Job: hold a rotary table's bearing on its deck and offer a fixed ring for guards. Zero is the deck's top, on the table's axis; angles run anticlockwise from the right, column at the bottom.

- Deck: 8 thick, bore 104. Six M5 from below on a 118 circle from 30 degrees; 5 mm dowel at 0 degrees, same circle.
- Bearing: 80 x 13, from -7 to +6, split outer ring, grease groove at mid-height. A 58 mm spacer turns below it.
- Cover: presses on the ring; its 101 mm flange starts at +9, its floor is at +18. Eight M4 from below on a 92 circle.
- Gear below: top at -11.5 within 112 across.
- Lid: 2 thick, hole 132.8.
- Guards: M8 on a 128 circle at 61.5, 158.5, 241.5 and 338.5 degrees; 8 mm key at 110, in a slot 7 deep from 56.5 to 68.5 mm off the axis.

Load 10 kg and 20 N m. Greased from outside. 300 a year.

Bearing seat, spigot and ring must share one axis, so this is a turned piece, 6061 bar, drilled and milled afterwards and black anodised.

The shoulder's 72 mm bore supports the bearing by 4 mm all round and clears the spacer. The recess for the cover is 0.2 mm lower than the cover's flange, so the cover presses on the split ring and not on the housing. The 103.9 mm spigot ends 1 mm above the gear.

A 132 mm neck rests on the deck and lifts the ring 0.5 mm clear of the lid. The ring is 141 mm across, which leaves 2.5 mm outside the M8 threads, and its face is level with the cover's floor. The tilt adds only about 4 x 20 / (6 x 0.118) = 113 N to the worst M5 screw. The cover's screw heads are sunk from below, with about 2 mm of wall to bearing and spigot. A slanting hole leads from a sunk nipple seat in the ring to the grease groove.

The part in build123d (millimetres):

```python
"""Housing. The origin lies on the table's axis, 99 mm below the deck's top."""

import math
from build123d import *

PITCH = {3: 0.5, 4: 0.7, 5: 0.8, 6: 1.0, 8: 1.25}
TAP_DRILL = {3: 2.5, 4: 3.3, 5: 4.2, 6: 5.0, 8: 6.8}
CLEARANCE = {3: 3.4, 4: 4.5, 5: 5.5}
COUNTERBORE = {4: 8, 5: 9.5}
DRILL_POINT = 118
RUN_OUT = 2.5  # pitches drilled beyond a blind thread
REAM_RUN_OUT = 1  # drilled beyond a blind reamed seat
MOUTH = 0.3  # chamfer at the mouth of a hole
EDGE = 0.5  # chamfer of edges and lead-ins
DOWEL_PRESS = 4.97
BOX_H = 101
SHEET = 2
DECK_TOP = BOX_H - SHEET
DOWEL_DEPTH = 7
RING_D, RING_TOP = 141, 117
RING_BOTTOM = BOX_H + 0.5
RING_CHAMFER = 0.7
RING_HOLE_CIRCLE, RING_THREAD, RING_THREAD_DEPTH = 128, 8, 10
SLOT_ANGLE, RING_HOLE_SPREAD = 110, 48.5
RING_HOLE_ANGLES = [SLOT_ANGLE + way * RING_HOLE_SPREAD + half for half in (0, 180) for way in (-1, 1)]
SLOT_INNER, SLOT_W, SLOT_L = 56.5, 8, 12
SLOT_CORNER = 1.6
SLOT_DEPTH = 7
NECK_D = 132
SPIGOT_D, SPIGOT_PLAY, HOUSING_Z = 104, 0.1, 88.5
SHOULDER_BORE = 72
HOUSING_CIRCLE, HOUSING_SCREWS, HOUSING_START, HOUSING_THREAD = 118, 6, 30, 11
HOUSING_DOWEL = (HOUSING_CIRCLE / 2, 0)
BEARING_OD = 80
BEARING_B = 13
BEARING_Z = 92
BEARING_TOP = BEARING_Z + BEARING_B
BEARING_MIDDLE = BEARING_Z + BEARING_B / 2
GREASE_ANGLE, GREASE_RISE, GREASE_WAY = 135, 20, 28  # the way from the bearing's grease groove up to the nipple, sunk in the ring's rear left side
NIPPLE_THREAD = 4
NIPPLE_WELL = 10
NIPPLE_WELL_DEPTH = 7
NIPPLE_TAP = 6
RIM_D = 101
COVER_NOSE = 3
COVER_Z = BEARING_TOP + COVER_NOSE
RECESS_D = RIM_D + 0.3
RECESS_Z = COVER_Z - 0.2  # the cover bears on the split outer ring, not on the housing
COVER_CIRCLE = 92
COVER_SCREWS = 8
COVER_SCREW_SINK = 5.5
UP = (Align.CENTER, Align.CENTER, Align.MIN)
FLIP = Rot(180, 0, 0)


def polar(diameter, angle):
    return diameter / 2 * math.cos(math.radians(angle)), diameter / 2 * math.sin(math.radians(angle))


def ring_of(diameter, count, start=0):
    return [polar(diameter, start + k * 360 / count) for k in range(count)]


HOUSING_SPOTS = ring_of(HOUSING_CIRCLE, HOUSING_SCREWS, HOUSING_START)
COVER_SPOTS = ring_of(COVER_CIRCLE, COVER_SCREWS, GREASE_ANGLE + 180 / COVER_SCREWS)
RING_SPOTS = [polar(RING_HOLE_CIRCLE, angle) for angle in RING_HOLE_ANGLES]
NIPPLE = Rot(0, 0, GREASE_ANGLE) * Pos(BEARING_OD / 2, 0, BEARING_MIDDLE) * Rot(0, 90 - GREASE_RISE, 0) * Pos(0, 0, GREASE_WAY)


def from_above(spots, z):
    return [Pos(x, y, z) for x, y in spots]


def from_below(spots, z):
    return [Pos(x, y, z) * FLIP for x, y in spots]


def drill_tip(diameter):
    return diameter / 2 / math.tan(math.radians(DRILL_POINT / 2))


def drilled_depth(thread, depth):
    return depth + RUN_OUT * PITCH[thread]


def pilot_drill(reamed):
    return round(reamed - 0.2, 1)


def section(*points):
    """Half the section of a round piece, from (diameter, height) points."""
    with BuildSketch(Plane.XZ) as half:
        Polygon(*[(diameter / 2, z) for diameter, z in points], align=None)
    return half.sketch


def rims(part, *circles):
    """The circular edges about the axis, each given as (diameter, height)."""
    round_edges = part.edges().filter_by(GeomType.CIRCLE)
    return [edge for edge in round_edges for diameter, z in circles if abs(2 * edge.radius - diameter) < 1e-3 and abs(edge.arc_center.Z - z) < 1e-3]


def blind_thread(thread, depth, mouth=MOUTH):
    """The room of a blind tapped hole, down from z = 0."""
    core, drilled = TAP_DRILL[thread], drilled_depth(thread, depth)
    with BuildPart() as hole:
        revolve(section((0, 0), (thread + 2 * mouth, 0), (thread, -mouth), (thread, -depth), (core, -depth), (core, -drilled), (0, -drilled - drill_tip(core))), Axis.Z)
    return hole.part


def blind_seat(diameter, depth, mouth=MOUTH):
    """The room of a blind reamed hole, down from z = 0, with the pilot drill's end below it."""
    pilot, drilled = pilot_drill(diameter), depth + REAM_RUN_OUT
    with BuildPart() as hole:
        revolve(section((0, 0), (diameter + 2 * mouth, 0), (diameter, -mouth), (diameter, -depth), (pilot, -depth), (pilot, -drilled), (0, -drilled - drill_tip(pilot))), Axis.Z)
    return hole.part


def chamfered_hole(diameter, depth):
    CounterSinkHole(diameter / 2, diameter / 2 + MOUTH, depth, 90)


spigot = SPIGOT_D - SPIGOT_PLAY
with BuildPart() as housing:
    revolve(section((SHOULDER_BORE, HOUSING_Z), (spigot, HOUSING_Z), (spigot, DECK_TOP), (NECK_D, DECK_TOP), (NECK_D, RING_BOTTOM), (RING_D, RING_BOTTOM), (RING_D, RING_TOP),
                    (RECESS_D, RING_TOP), (RECESS_D, RECESS_Z), (BEARING_OD, RECESS_Z), (BEARING_OD, BEARING_Z), (SHOULDER_BORE, BEARING_Z)), Axis.Z)
    chamfer(rims(housing, (RING_D, RING_TOP)), RING_CHAMFER)
    chamfer(rims(housing, (spigot, HOUSING_Z), (NECK_D, DECK_TOP), (RING_D, RING_BOTTOM), (BEARING_OD, RECESS_Z), (SHOULDER_BORE, HOUSING_Z)), EDGE)
    with BuildSketch(Plane.XY.offset(RING_TOP).rotated((0, 0, SLOT_ANGLE))) as slot:
        with Locations((SLOT_INNER + SLOT_L - SLOT_W / 2, 0)):
            Rectangle(SLOT_L - SLOT_W / 2, SLOT_W, align=(Align.MAX, Align.CENTER))
            Circle(SLOT_W / 2)
        fillet(slot.vertices().group_by(Axis.X)[0], SLOT_CORNER)
    extrude(amount=-SLOT_DEPTH, mode=Mode.SUBTRACT)
    chamfer(housing.edges(Select.LAST).group_by(Axis.Z)[-1], EDGE)
    with Locations(*from_above(RING_SPOTS, RING_TOP)):
        add(blind_thread(RING_THREAD, RING_THREAD_DEPTH, EDGE), mode=Mode.SUBTRACT)
    with Locations(NIPPLE):
        Cylinder(NIPPLE_WELL / 2, NIPPLE_WELL_DEPTH, align=UP, mode=Mode.SUBTRACT)
        chamfered_hole(NIPPLE_THREAD, NIPPLE_TAP)
        Hole(TAP_DRILL[NIPPLE_THREAD] / 2, GREASE_WAY + 1)
    with Locations(*from_below(COVER_SPOTS, HOUSING_Z)):
        CounterBoreHole(CLEARANCE[4] / 2, COUNTERBORE[4] / 2, COVER_SCREW_SINK, RECESS_Z - HOUSING_Z)
    with Locations(*from_below(HOUSING_SPOTS, DECK_TOP)):
        add(blind_thread(5, HOUSING_THREAD), mode=Mode.SUBTRACT)
    with Locations(*from_below([HOUSING_DOWEL], DECK_TOP)):
        add(blind_seat(DOWEL_PRESS, DOWEL_DEPTH), mode=Mode.SUBTRACT)

result = housing.part
```
